- Removable top of a 50 kg drone's nose, over batteries and electronics. 60 a year.
- Datum: nose tip at x = 0, x aft; z = 0 at the rim's rear end.
- It meets the hull along a flat rim that climbs aft at 9.5° and reaches z = 0 at x = 540. A fixed deck begins there, and the outsides must run on flush.
- Outside half widths at the rim: 76 at x = 130, 111 at x = 290, 128 at x = 540. Crown heights there: z = -16, 21 and 49.
- Two screw cups with 13.8 mm shanks and flat 20 mm flanges hold it at x = 133, y = ±65, square to the surface.
- Two 5 mm pegs hold its rear edge. They stand in the rear stiffener at y = ±60, z = 31, and slide aft into the bulkhead under the deck's front edge.
- Plywood stiffeners are bonded inside along the rim and the rear edge.
- Air suction up to 0.5 kPa; sun, rain and salt.
- Tooling must stay cheap.

The hatch is a large, light, doubly curved cover, and 60 a year don't pay for an injection mould. I vacuum form it from polycarbonate in a hollow mould, so the outside takes the mould's surface and runs on into the deck.

The sides lean inward from the rim, about 1 in 4 at the start, so the piece draws straight out. The rim is the widest line and lies in one plane, which makes it one flat cut.

The wall is 1.4 mm. Suction of 0.5 kPa on roughly 0.1 m² pulls with about 50 N. The curved crown and the bonded stiffeners carry that to the cups and the pegs, so the skin needs no ribs of its own.

The rear edge is routed square, 0.5 mm short of the deck, so the two don't rub. The two cup holes are 14 mm, which leaves 0.1 mm round each shank. They are drilled square to the skin, so that the cups' flanges sit evenly. The skin's radius there is about 70 mm, and it falls away by about 0.7 mm under a flange's edge, so the cups are bedded in gap-filling epoxy, which also keeps the rain out. Paint keeps sunlight off the plastic.

The model, in CadQuery:

```python
"""Hatch."""

import math
import cadquery as cq

RIGHT, LEFT = SIDES = (1, -1)
BOND = 0.09  # half the gap between the hatch's rim and the hull
SKIRT_DRAFT = 0.15  # slope of a mould's wall beyond the trim line
DECK_WALL = 1.4
HATCH_END = 540
HATCH_GAP = 0.5
CHINE_RISE = 9.5
TOP_LEAN = 0.25  # slope of the sides at the chine
BODY = [  # x, half width, top, belly, fullness above and below
    (0, 3, -88, -93, 2, 2), (3, 8, -82, -98, 2, 2), (10, 15, -74, -104, 2, 2), (30, 29, -61, -116, 2.1, 2),
    (70, 51, -40, -134, 2.2, 2.1), (130, 76, -16, -155, 2.2, 2.3), (200, 95, 3, -171, 2.2, 2.6), (290, 111, 21, -180, 2.2, 2.9),
    (400, 122, 36, -180, 2.2, 3.2), (540, 128, 49, -176, 2.2, 3.3), (700, 130, 57, -169, 2.1, 3.3), (860, 126, 58, -162, 2.1, 3.3),
    (980, 116, 53, -151, 2.2, 3.1), (1060, 102, 45, -140, 2.2, 2.9), (1120, 85, 34, -128, 2.2, 2.7), (1135, 80, 30, -124, 2.2, 2.7)]
LATCH_X = 133
LATCH_Y = 65
CUP_SHANK = 13.8
FAR = 2500


def running(steps):
    """Running totals, from 0."""
    run = [0]
    for step in steps:
        run.append(run[-1] + step)
    return run


def bisect(run, s):
    """How many of the rising values are not above s."""
    return sum(r <= s for r in run)


def eased(rows, step):
    """Rows at even steps, on curves that pass through the given ones and never overshoot them."""
    steps = [math.hypot(b[0] - a[0], max(abs(v - u) for u, v in zip(a[1:], b[1:]))) for a, b in zip(rows, rows[1:])]
    rates = [[(v - u) / h for u, v in zip(a, b)] for a, b, h in zip(rows, rows[1:], steps)]
    slopes = [rates[0], *([2 * p * q / (p + q) if p * q > 0 else 0 for p, q in zip(a, b)] for a, b in zip(rates, rates[1:])), rates[-1]]
    run, count, out = running(steps), round(sum(steps) / step), []
    for i in range(count + 1):
        s = run[-1] * i / count
        k = min(bisect(run, s) - 1, len(steps) - 1)
        t, h = (s - run[k]) / steps[k], steps[k]
        out.append([(1 + 2 * t) * (1 - t) ** 2 * a + t * (1 - t) ** 2 * h * p + t * t * (3 - 2 * t) * b + t * t * (t - 1) * h * q
                    for a, b, p, q in zip(rows[k], rows[k + 1], slopes[k], slopes[k + 1])])
    return out


def arch(x, y0, y1, base, crown, n, lean, count=12):
    """Half a section at x, from y0 over the crown to y1. n: 2 an ellipse, 4 nearly square; its sides lean in from the base."""
    middle, half, fine = (y0 + y1) / 2, (y1 - y0) / 2, []
    lean = min(lean * abs(crown - base), 0.4 * half)
    for k in range(401):
        t = math.pi * k / 400
        r = math.sin(t) ** (2 / n) if 0 < k < 400 else 0
        fine.append(complex(middle - (half - lean * r) * math.copysign(abs(math.cos(t)) ** (2 / n), math.cos(t)), base + (crown - base) * r))
    run = running(abs(b - a) for a, b in zip(fine, fine[1:]))
    even = [fine[0]]
    for k in range(1, count):
        s = run[-1] * k / count
        i = bisect(run, s) - 1
        even.append(fine[i] + (fine[i + 1] - fine[i]) * (s - run[i]) / (run[i + 1] - run[i]))
    even.append(fine[-1])
    return [cq.Vector(x, p.real, p.imag) for p in even]


def inset(grid, depth):
    """The grid moved inward by depth. Its first and last sections stay flat."""
    def way(line, k):
        if k == 0:
            return line[1] * 4 - line[0] * 3 - line[2]
        if k == len(line) - 1:
            return line[k] * 3 - line[k - 1] * 4 + line[k - 2]
        return line[k + 1] - line[k - 1]

    normals = [[way(row, j).cross(way([r[j] for r in grid], i)).normalized() for j in range(len(row))] for i, row in enumerate(grid)]
    row, j = grid[len(grid) // 2], len(grid[0]) // 2
    sign = math.copysign(depth, normals[len(grid) // 2][j].dot((row[0] + row[-1]) * 0.5 - row[j]))
    out = [[p + n * sign for p, n in zip(row, ways)] for row, ways in zip(grid, normals)]
    for i in (0, -1):
        across = (grid[i][j] - grid[i][0]).cross(grid[i][-1] - grid[i][0]).normalized()
        out[i] = [p + across * (out[i][j] - p).dot(across) for p in out[i]]
    return out


def curve(points):
    return cq.Edge.makeSpline(points, parameters=list(range(len(points))))


def half_body(grid, floor):
    """The solid under a grid of half sections, with a drafted skirt that runs on to z = floor."""
    wires = []
    for row in grid:
        span = row[-1] - row[0]
        out = cq.Vector(span.x, span.y, 0).normalized() * SKIRT_DRAFT
        feet = [cq.Vector(p.x, p.y, floor) + out * (way * abs(floor - p.z)) for p, way in ((row[-1], 1), (row[0], -1))]
        wires.append(cq.Wire.assembleEdges([
            curve(row),
            cq.Edge.makeLine(row[-1], feet[0]),
            cq.Edge.makeLine(feet[0], feet[1]),
            cq.Edge.makeLine(feet[1], row[0]),
        ]))
    return cq.Workplane(obj=cq.Solid.makeLoft(wires))


def chine(x):
    """Height of the fuselage's widest line, which eases into z = 0 at the hatch's end."""
    return -25 * math.tan(math.radians(CHINE_RISE)) * math.log1p(math.exp((HATCH_END - x) / 25))


def body_grid():
    """The fuselage above the chine; it starts a little beyond it."""
    past, lean = 0.6, TOP_LEAN
    rows = eased(BODY, 7)
    rows = [r for k, r in enumerate(rows) if k in (0, 1, 2, 4, 7, 11, 16, len(rows) - 1) or 16 < k < len(rows) - 4 and k % 7 == 1]
    return [arch(x, -w - lean * past, w + lean * past, chine(x) - past, top, above, lean)
            for x, w, top, _, above, _ in rows]


def cut_across(grid, x):
    """The half section of a grid at x."""
    row = []
    for line in zip(*grid):
        i = min(bisect([p.x for p in line], x), len(line) - 2)
        near = line[i - 2:i + 2]
        row.append(sum((p * math.prod((x - q.x) / (p.x - q.x) for q in near if q is not p) for p in near), cq.Vector()))
    return row


def on_body(grid, x, y):
    """A workplane on the fuselage's outside, square to it."""
    def point(u, v):
        section = curve(cut_across(grid, u))
        low, high = 0.0, len(grid[0]) - 1.0
        for _ in range(40):
            middle = (low + high) / 2
            if section.positionAt(middle, mode="parameter").y < v:
                low = middle
            else:
                high = middle
        return section.positionAt(low, mode="parameter")

    normal = (point(x + 1, y) - point(x - 1, y)).cross(point(x, y + 0.5) - point(x, y - 0.5))
    return cq.Workplane(cq.Plane(origin=point(x, y), normal=normal.normalized()))


def make_hatch():
    """It lies on its rim, z = 0: turned by 9.5° from the brief's axes, about the rim's rear end at x = 540."""
    grid = body_grid()
    hinge = (HATCH_END, 0, 0), (HATCH_END, 1, 0)
    length = (
        cq.Workplane("XY")
        .box(HATCH_END - HATCH_GAP + 9, 2 * FAR, 2 * FAR, centered=(False, True, True))
        .translate((-9, 0, 0))
    )
    above_rim = (
        cq.Workplane("XY")
        .box(2 * FAR, 2 * FAR, FAR, centered=(True, True, False))
        .translate((0, 0, BOND))
        .rotate(*hinge, -CHINE_RISE)
    )
    hatch = (
        half_body(grid, -110)
        .intersect(length)
        .intersect(above_rim)
        .cut(half_body(inset(grid, DECK_WALL), -110 - 2 * DECK_WALL))
    )
    for s in SIDES:
        hatch = hatch.cut(on_body(grid, LATCH_X, s * LATCH_Y).circle((CUP_SHANK + 0.2) / 2).extrude(6, both=True))
    return hatch.rotate(*hinge, CHINE_RISE)


result = make_hatch()
```
